At the front of a robot's forearm, this housing holds the wrist shaft and the bevel gears that turn it. Datum: the wrist axis and the forearm's mid-plane. The motor's mount bolts on 58 mm behind the axis, with a 44 mm round spigot, four M4 screws 5.5 mm either side of the mid-plane and 26 mm above and below centre, and a 3 mm dowel on the mid-plane, 26 mm below centre. One shaft bearing, 26 × 8 mm, sits with its inner face 17.5 mm out on the near side, with a wave spring 1 mm high behind it. A screwed and dowelled cover, 24 mm out on the far side, holds the other. The bevel wheel is about 52 mm across. Outside, the hand's near cheek swings 34 mm out and its bridge 44 mm from the axis. Bending at the rear joint peaks at about 15 N m, and the wrist's torque at 5 N m. 20 a year, for indoor use.

Gear mesh depends on where the bearing and the motor's spigot lie, so one milled 6061 piece holds both. It is a box open toward the cover, through which wheel and bearings go in.

The nose has a 36 mm radius round the wrist axis, 8 mm clear of the swinging bridge. Walls of 3.5 mm leave 65 mm inside for the 52 mm wheel. The near face is 28 mm out with a 4 mm floor, and a 32 mm boss inside gives the bearing its depth. Its seat is a sliding fit, since the wave spring has to push the ring, and a 1.5 mm lip holds the spring.

The rear wall is 13 mm thick, to guide the 44 mm spigot and take M4 threads 9 mm deep. At the wrist's peak of 5 N m the wheel's teeth, at a mean radius of 21.4 mm, load the shaft's bearings with 234 N. That acts 58 mm ahead of the rear joint and, with the hand's weight, bends it with about 15 N m. The screws are 52 mm apart in height, so this pulls them with about 290 N per pair, well below the 2 kN or more that each clamps with. Small bosses in the nose take cover screws and a dowel.

CAD program (CadQuery, mm):

```python
"""Forearm tip.

x runs to the rear, y up and z toward the near side. The wrist axis stands at x = -260, y = 0, and the forearm's mid-plane is z = 0.
"""

import math
import cadquery as cq

FOREARM = 260
PITCH = {2.5: 0.45, 3: 0.5, 4: 0.7, 5: 0.8, 6: 1.0}
CORE = {2.5: 2.05, 3: 2.5, 4: 3.3, 5: 4.2, 6: 5.0}
DRILL_POINT = 140
LEAD_IN, BEVEL = 0.5, 0.8
POCKET_CORNER, BOSS_D = 5.5, 9  # inside corners of milled pockets; the metal round a screw
SHAFT_PLAY = 0.02
PRESS = 0.02
THIN_LIP = 1.5
WAVE = 1
DOWN = (0, 0, -1)
REAR = (1, 0, 0)


def polar(r, angle):
    return r * math.cos(math.radians(angle)), r * math.sin(math.radians(angle))


def circle_of(d, count, start=0, centre=(0, 0)):
    return [(centre[0] + x, centre[1] + y) for x, y in (polar(d / 2, start + k * 360 / count) for k in range(count))]


def corners(x, y, centre=(0, 0)):
    return [(centre[0] + i * x, centre[1] + j * y) for i in (-1, 1) for j in (-1, 1)]


def at_z(z, points):
    return [(x, y, z) for x, y in points]


class Bearing:
    def __init__(self, bore, outside, width, inner_ring, abutment):
        self.bore, self.outside, self.width = bore, outside, width
        self.inner_ring, self.abutment = inner_ring, abutment

    slip = property(lambda self: self.outside + SHAFT_PLAY)  # H7: the outer ring can slide in it


B6000 = Bearing(10, 26, 8, 15.1, 21)
DOWEL_DEPTH = 6
SEAM_X, TIP_R, TIP_HALF, TIP_WALL, TIP_COVER_T = -202, 36, 28, 3.5, 4
CUP_D = 44
BULKHEAD_SCREWS, BULKHEAD_DOWELS = corners(5.5, 26), [(0, -26)]
NOSE_SEAM = (1.2, 0.3, 25)
WRIST_AT = (-FOREARM, 0)
TIP_FAR = TIP_COVER_T - TIP_HALF
TIP_FLOOR, TIP_END_WALL, TIP_BOSS = 4, 13, 32
TIP_RIM, TIP_REAR_X = circle_of(63, 6, 0, WRIST_AT), SEAM_X - 6
TIP_SCREWS = [TIP_RIM[2], TIP_RIM[4], *((TIP_REAR_X, y) for y in (-31, 31))]
TIP_DOWELS = [TIP_RIM[3], (TIP_REAR_X, 22)]
WRIST_SEAT = TIP_HALF - THIN_LIP - WAVE - B6000.width


def seat(point, way):
    """A place whose z axis points out of the work along way."""
    return cq.Plane(origin=point, xDir=(0, 0, -way[0]) if way[0] else (1, 0, 0), normal=way).location


def revolved(points):
    return cq.Workplane("XZ").polyline(points).close().revolve(360, (0, 0), (0, 1)).val()


def sink(body, points, way, steps, point=False, angle=DRILL_POINT):
    """Cuts a stepped hole, rows of (radius, depth), into the face that looks along way."""
    r, depth = steps[-1]
    tip = depth + point * r / math.tan(math.radians(angle / 2))
    tool = revolved([(0, 0), *((r, -z) for r, z in steps), (0, -tip)])
    for p in points:
        body = body.cut(tool.moved(seat(p, way)))
    return body


def tapped(body, points, way, m, depth):
    """A blind thread, with its tap hole three pitches deeper."""
    steps = [(m / 2, 0), (m / 2, depth), (CORE[m] / 2, depth), (CORE[m] / 2, depth + 3 * PITCH[m])]
    return sink(body, points, way, steps, True)


def dowel_holes(body, points, way, d, depth, tight=PRESS):
    """Reamed to depth, in a hole drilled 1 deeper."""
    r = (d - tight) / 2
    return sink(body, points, way, [(r, 0), (r, depth), (d / 2 - 0.1, depth), (d / 2 - 0.1, depth + 1)], True)


def bored(body, point, way, d, depth, through=None):
    """A seat with its lead-in; through: diameter and depth of the hole behind its shoulder."""
    rest = [(through[0] / 2, depth), (through[0] / 2, through[1])] if through else []
    return sink(body, [point], way, [(d / 2 + LEAD_IN, 0), (d / 2, LEAD_IN), (d / 2, depth), *rest])


def level(z):
    return cq.Workplane("XY", origin=(0, 0, z))


def tip_outline(rear_x, r):
    """Round about the wrist axis, straight back to rear_x."""
    return (
        level(TIP_FAR)
        .moveTo(-FOREARM, -r)
        .lineTo(rear_x, -r)
        .lineTo(rear_x, r)
        .lineTo(-FOREARM, r)
        .threePointArc((-FOREARM - r, 0), (-FOREARM, -r))
        .close()
    )


part = tip_outline(SEAM_X, TIP_R).extrude(TIP_HALF - TIP_FAR).faces(">Z").edges().chamfer(BEVEL)

width, depth, start = NOSE_SEAM
part = part.cut(
    level(TIP_HALF)
    .pushPoints([(-FOREARM, y) for y in (-TIP_R, TIP_R)])
    .slot2D(2 * (TIP_R - start), width, 90)
    .extrude(-depth)
)

room_depth = TIP_HALF - TIP_FLOOR - TIP_FAR
bosses = level(TIP_FAR).pushPoints([*TIP_SCREWS[:2], TIP_DOWELS[0]]).circle(BOSS_D / 2).extrude(room_depth)
room = tip_outline(SEAM_X - TIP_END_WALL, TIP_R - TIP_WALL).extrude(room_depth).cut(bosses)
# A pocket's outline as a cutter of this radius leaves it.
pocket = (
    room.faces(">Z")
    .wires()
    .toPending()
    .offset2D(-POCKET_CORNER)
    .offset2D(POCKET_CORNER)
    .extrude(-room_depth, combine=False)
)
part = part.cut(pocket)

part = part.union(
    level(WRIST_SEAT).center(*WRIST_AT).circle(TIP_BOSS / 2).extrude(TIP_HALF - TIP_FLOOR - WRIST_SEAT)
)
part = bored(part, (*WRIST_AT, WRIST_SEAT), DOWN, B6000.slip, B6000.width + WAVE, (B6000.abutment, TIP_HALF - WRIST_SEAT))
part = tapped(part, at_z(TIP_FAR, TIP_SCREWS), DOWN, 3, 7)
part = dowel_holes(part, at_z(TIP_FAR, TIP_DOWELS), DOWN, 3, DOWEL_DEPTH)
part = bored(part, (SEAM_X, 0, 0), REAR, CUP_D, TIP_END_WALL + 1)
part = tapped(part, [(SEAM_X, y, z) for z, y in BULKHEAD_SCREWS], REAR, 4, 9)
part = dowel_holes(part, [(SEAM_X, y, z) for z, y in BULKHEAD_DOWELS], REAR, 3, DOWEL_DEPTH)

result = part
```
